A short shaft carries the drive for a robot's last axis from a toothed belt to a pair of mitre gears inside the wrist.

Positions are along the shaft from the point where the gears' axes cross:
- Mitre gear: D-bore of 8 mm with a 0.5 mm flat, from 7 to 15 mm.
- Two 688 ball bearings (8 x 16 x 5), from 15 to 20 and from 34 to 39 mm. Their inner rings are 10.5 mm across and must not be pressed on.
- Belt pulley: the same D-bore, from 47 to 56 mm. The belt pulls on it with up to 100 N.
- Speed up to 6000 rpm, torque up to 0.24 N m.
- The shaft goes in from the pulley's side; the gear is fitted afterwards.
- One per arm, 25 a year.

Gear and bearings share an 8 mm bore, so most of the shaft is one plain diameter: 7.98 mm under the bearings, for a slip fit that is then bonded, and 7.96 mm under gear and pulley. It slides in through both bearings until a collar meets the outer one.

That collar, 10 mm across from 39 to 47 mm, also sets the pulley's place. It is smaller than the bearing's inner ring, so it can't rub on the seal or the outer ring.

The pulley overhangs the nearer bearing by 15 mm between centres. A belt pull of 100 N gives 1.5 N m there and 32 × 1500/(π × 7.98³) = 30 N/mm², little for 303 stainless.

Flats 0.5 mm deep are milled at both ends to take the torque, with retaining compound against play. The shaft is 49 mm long and is turned in collets, which keeps its seats concentric at 6000 rpm.

CAD program (CadQuery, mm):

```python
"""Bevel shaft. Pinion and pulley sit on its flats with retaining compound."""

import cadquery as cq

LEAD_IN = 0.5
FIT = 0.04
SLIP = 0.02  # the bearings' inner rings have this much play on the shaft, in diameter, before they are bonded
FOREARM_HALF = 39
SLEEVE_IN = 15
BEVEL_FRONT = 7
WRIST_MOTOR = {"pulley": 8, "width": 9}
BEARINGS = {"688": (8, 16, 5)}


def flat_depth(d):
    return 0.5 if d < 10 else 1


def flat(d, z0, z1):
    """The block that cuts a flat on the +x side of a shaft of diameter d."""
    return (
        cq.Workplane("XY", origin=(d / 2 - flat_depth(d), 0, min(z0, z1)))
        .box(d, d, abs(z1 - z0), centered=(False, True, False))
    )


c, r, pulley = LEAD_IN, (BEARINGS["688"][0] - SLIP) / 2, FOREARM_HALF + WRIST_MOTOR["pulley"]
end, nose = pulley + WRIST_MOTOR["width"], (BEARINGS["688"][0] - FIT) / 2

result = (
    cq.Workplane("XZ")
    .polyline([(0, BEVEL_FRONT), (nose - c, BEVEL_FRONT), (nose, BEVEL_FRONT + c), (nose, SLEEVE_IN - c), (r, SLEEVE_IN), (r, FOREARM_HALF), (5, FOREARM_HALF), (5, pulley),
               (nose, pulley), (nose, end - c), (nose - c, end), (0, end)])
    .close()
    .revolve(360, (0, 0, 0), (0, 1, 0))
    .cut(flat(2 * nose, BEVEL_FRONT, SLEEVE_IN))
    .cut(flat(2 * nose, pulley, end))
)
```
